A toy's pouch cell lies in an ABS tray and needs a permanent top that no child can open, 200,000 a year. Take the joint as z 0 and the tray's front as y 0 (mm). The tray is 22.9 wide and 44.1 long, narrowing to 13 over the first 5.5, with walls of 1.05. It offers two 1.3 holes at (±6.2, 3.2) and two tongues, 1 × 1.1 and 1.8 high, at x ±7 and y 41.9 to 43. Its rim bears a ridge 0.6 wide and 0.3 high, broken only at the socket, which melts down to a layer of 0.1 under the joint. Swollen, the cell reaches z 2.5. A socket 5.6 wide sits in the front wall and rises to z 1.4; its two flanges, one before the wall and one behind it, are 6.8 wide and reach z 1.9. The closed case slides under rails at z 3.8 and between lugs at x ±11.65, and must stay shut in a fall of 0.8 m.

A permanent joint to an ABS tray is best welded, and that asks for the same plastic, so the lid is moulded in ABS. It repeats the tray's outline and its 1.05 wall, which puts rim on rim everywhere but at the socket, for an ultrasonic weld.

It is 3.6 high, which leaves 2.55 inside for the swollen cell and 0.2 under the rails. The walls draw in by 0.6° toward the top, and a 0.7 chamfer round the upper edge helps the case find its way in.

Two pins, 1.2 across and 1.8 long, drop into the tray's holes and locate the front. At the rear the tray's tongues stand just inside the lid's wall. Together they keep the lid from wandering fore and aft while the weld melts. Sideways the pins' play of 0.05 still lets the tail swing about 0.3, more than the 0.2 beside the lugs, so the welding jig must guide the lid's sides there to within 0.1. The pins grow from thicker posts that run up to the roof. A notch in the front wall closes over the upper half of the socket, between its flanges, and traps it.

CAD program (CadQuery, mm):

```python
"""Battery lid, as it lies in the toy: the joint is at z 15.2 and the tray's front at y -18.5."""

import math
import cadquery as cq

DRAFT = 1  # degrees, on the posts and pins; the walls have PACK_DRAFT
SLOPE = math.tan(math.radians(DRAFT))
PLAY = 0.1
BELLY_Z, BELLY_WALL = 6.7, 0.8
PACK_Z, PACK_HEIGHT, PACK_WIDTH, PACK_WALL = BELLY_Z + BELLY_WALL + PLAY, 11.2, 22.9, 1.05
PACK_FRONT, PACK_SHOULDER, PACK_REAR, PACK_NOSE, PACK_CHAMFER = -18.5, -13, 25.6, 13, 0.7
PACK_SPLIT, PACK_DRAFT, DOWEL_D, DOWEL_LENGTH = 15.2, 0.6, 1.2, 1.8
PACK_SOCKET = (5.6, 5, 2.8)


def boss(d, z0, z1):
    """A round post that is d across at z0 and narrows toward z1."""
    return (
        cq.Workplane("XZ")
        .polyline([(0, z0), (d / 2, z0), (d / 2 - SLOPE * abs(z1 - z0), z1), (0, z1)])
        .close()
        .revolve(360, (0, 0), (0, 1))
    )


def pack_form(inset, z0, z1):
    """The module's outline less an inset, drafted from z0 toward z1."""
    side = [(PACK_NOSE / 2, PACK_FRONT), (PACK_WIDTH / 2, PACK_SHOULDER), (PACK_WIDTH / 2, PACK_REAR)]
    corner = PACK_WALL + 0.4
    end = (
        cq.Workplane("XY", origin=(0, 0, z0))
        .polyline(side + [(-x, y) for x, y in side[::-1]])
        .close()
        .offset2D(-corner)
        .offset2D(corner - inset)  # rounds the corners
        .extrude(z1 - z0, taper=PACK_DRAFT)
        .faces(">Z")
        .edges()
    )
    return end.fillet(0.25) if inset else end.chamfer(PACK_CHAMFER)


def socket_window():
    return cq.Workplane("XY", origin=(0, PACK_FRONT, PACK_SPLIT)).box(
        PACK_SOCKET[0] + PLAY, 2 * PACK_WALL + 0.2, PACK_SOCKET[2] + PLAY
    )


def pack_pegs(grow, z0, z1):
    """Two dowels in the module's nose, which locate the lid for welding."""
    peg = boss(DOWEL_D + grow, z0, z1).val()
    return (
        cq.Workplane("XY")
        .pushPoints([(side * (PACK_NOSE / 2 - 0.3), PACK_SHOULDER - 2.3) for side in (-1, 1)])
        .eachpoint(lambda loc: peg.moved(loc))
    )


def make_battery_lid():
    top = PACK_Z + PACK_HEIGHT
    return (
        pack_form(0, PACK_SPLIT, top)
        .cut(pack_form(PACK_WALL, PACK_SPLIT, top - PACK_WALL))
        .cut(socket_window())
        .union(pack_pegs(0.7, top - PACK_WALL / 2, PACK_SPLIT))
        .union(pack_pegs(0, PACK_SPLIT, PACK_SPLIT - DOWEL_LENGTH))
    )


result = make_battery_lid()
```
